A plastic cover strip on a linear axis shrinks 1.0 mm in the cold and grows 3.0 mm in the heat. This piece holds its tail and lets two springs keep it tight. Heights and depths are from the floor and inner end of the pocket it slides in.

- Pocket: 20 mm wide, 8.8 high, corners R1.5, 10.2 mm long in all.
- Strip tail: 13 mm wide, 0.6 thick, underside at height 5.0; pressed down by a 1 mm plate, 13 x 6 mm, and an M3 x 6 button-head screw.
- The screw must stand 4 mm from the inner end at 20 °C, under its key hole.
- Springs: two, 3 mm across, 12 mm apart, at height 2.6; 12.5 mm long free and 4.6 closed. They push outwards with 9.4 N together as set.
- 0 to 80 °C, dry.
- Yearly need: 1000.

The pocket is 10.2 mm long and the strip wants 4.0 mm of movement, so the slider may be 6 mm long: that leaves 4.2 mm. With the screw in its middle it starts 1 mm from the inner end, just enough for the cold.

The springs push 2.7 mm below the line of the strip's pull, which tries to tip so short a piece. Two cheeks, 3 mm wide, therefore run up beside the tail to just under the pocket's roof. At 8.6 mm high they leave 0.2 mm of play, so the slider can tilt only slightly. The channel between them is 13.6 mm wide.

Each spring sits in a 3.2 mm hole, 5.2 deep. That is longer than the closed spring, so the slider can touch the end of its pocket. The body under the tail is 4.9 mm thick and the screw fills 4.4 mm of its thread. It is milled from 6061-T6 bar and tumbled, so that no burr scrapes the pocket.

CAD program (build123d, mm):

```python
"""Tension slider. Its inner face lies on x = 0 and its mid-height on z = 0, 4.4 above the pocket's floor.

PROFILE_H, WELL_ZS, STRIP_Z, SLIDER_Z and SPRING_Z are heights above the axis profile's underside; the pocket's floor is at 34.4.
"""

from build123d import *

PROFILE_H = 40
WELL_ZS = (34.4, 43.2)
STRIP_T = 0.6
STRIP_Z = PROFILE_H - STRIP_T
TAIL_W = 13
SLIDER_L = 6
SLIDER_W = 19.6
SLIDER_R = 1.6
SLIDER_H, SLIDER_Z = WELL_ZS[1] - WELL_ZS[0] - 0.2, sum(WELL_ZS) / 2  # its cheeks run under the well's roof, so it can't tip
CHANNEL_W = TAIL_W + 0.6  # between the cheeks
SPRING_Y = 6
SPRING_Z = 37
SPRING_HOLE_D, SPRING_HOLE_DEPTH = 3.2, 5.2
UP = (0, 0, 1)
AHEAD = (1, 0, 0)
BACK = (-1, 0, 0)
ON_BASE = (Align.CENTER, Align.CENTER, Align.MIN)
HANGING = (Align.CENTER, Align.CENTER, Align.MAX)


def facing(point, way):
    """A place whose z points the given way."""
    return Plane(origin=point, x_dir=UP if way[0] else AHEAD, z_dir=way).location


def bore(d, depth, lead_in=0):
    """A flat-bottomed hole under each of the current places."""
    Cylinder(d / 2, depth, align=HANGING, mode=Mode.SUBTRACT)
    if lead_in:
        Cone(d / 2, d / 2 + lead_in, lead_in, align=HANGING, mode=Mode.SUBTRACT)


with BuildPart() as slider:
    with BuildSketch(Plane.YZ):
        RectangleRounded(SLIDER_W, SLIDER_H, SLIDER_R)
    extrude(amount=SLIDER_L)
    with Locations(*[facing((0, y, SPRING_Z - SLIDER_Z), BACK) for y in (-SPRING_Y, SPRING_Y)]):
        bore(SPRING_HOLE_D, SPRING_HOLE_DEPTH)
    with Locations((SLIDER_L / 2, 0, STRIP_Z - SLIDER_Z)):
        Box(SLIDER_L, CHANNEL_W, SLIDER_H, align=ON_BASE, mode=Mode.SUBTRACT)
        bore(3, SLIDER_H)

result = slider.part
```
